- Job: give a drone's spray tank a threaded mouth. One is the filler on top, the other the outlet underneath.
- Tank: rotationally moulded HDPE with a 3 mm wall. Each mouth is a 40 mm hole in a flat at least 53 mm across. Datum: the tank's outer skin.
- Cap and outlet nut: M48 × 3 internal thread. Each presses a flat gasket, 47.5 mm outside and 39 mm inside, onto the neck's end.
- Sieves with a 35.6 mm collar hang inside the neck and must be centred by it.
- The neck's end stands 18 mm from the skin.
- Pressure: at most 50 mbar of air, plus the liquid's own head and the tightening of the cap by hand.
- Crop chemicals inside and out; the joint to the tank must never leak.
- 200 a year.

HDPE can't be glued reliably, but it welds to itself. So the neck is HDPE too, turned as a round part that can be spun against the tank until the faces melt together.

A spigot centres it in the hole and, once welded, is as deep as the 3 mm wall. It is 39.6 mm across, which leaves 0.2 mm all round: at 40 mm it would have no play in the 40 mm hole, and could bind and melt there before the flange seats.

The weld lies under a flange 52 mm across, which fits the 53 mm flat. The flange is turned 3 mm thick and ends at 2.5 mm, as 0.5 mm on its underside is stock for the melt. Without that stock the neck's end would come to stand 17.5 mm from the skin. Press until the end stands at 18 mm.

The M48 × 3 thread is cut on the outside, over the upper 11 mm. Below it a 44 mm relief, 4.5 mm long, lets the threading tool run out. The bore is 36 mm, which centres the sieve's 35.6 mm collar and leaves 4 mm of wall at the relief. The flat end gives the gasket its seat.

For 200 a year, turning from bar avoids a mould. One shape serves both mouths.

The model, in build123d:

```python
"""Tank neck, as turned. z = 0 is the tank's skin once the neck is welded on."""

from build123d import *

TANK_WALL = 3
NECK_D = 48
NECK_BORE = 36
NECK_H = 18
NECK_FLANGE, NECK_RELIEF, NECK_SPIGOT = (52, 2.5), (44, 4.5), 39.6  # spin-welded into the tank; the spigot turns freely in a 40 mm hole
WELD_STOCK = 0.5  # on the flange's underside, for the melt


def turned(points):
    """A solid of revolution about z from its (radius, z) outline; a third number rounds that corner."""
    with BuildPart(mode=Mode.PRIVATE) as solid:
        with BuildSketch(Plane.XZ) as section:
            Polygon(*[p[:2] for p in points], align=None)
            for r, z, edge in [p for p in points if len(p) == 3]:
                fillet(section.vertices().sort_by_distance((r, z, 0))[0], edge)
        revolve(axis=Axis.Z)
    return solid.part


r, bore, spigot, (flange, thick), (relief, wide) = NECK_D / 2, NECK_BORE / 2, NECK_SPIGOT / 2, NECK_FLANGE, NECK_RELIEF
with BuildPart() as neck:
    add(turned([(bore, NECK_H), (r - 1, NECK_H), (r, NECK_H - 1), (r, thick + wide), (relief / 2, thick + wide), (relief / 2, thick), (flange / 2, thick), (flange / 2, -WELD_STOCK),
                (spigot, -WELD_STOCK), (spigot, 0.5 - TANK_WALL), (spigot - 0.5, -TANK_WALL), (bore, -TANK_WALL)]))

result = neck.part
```
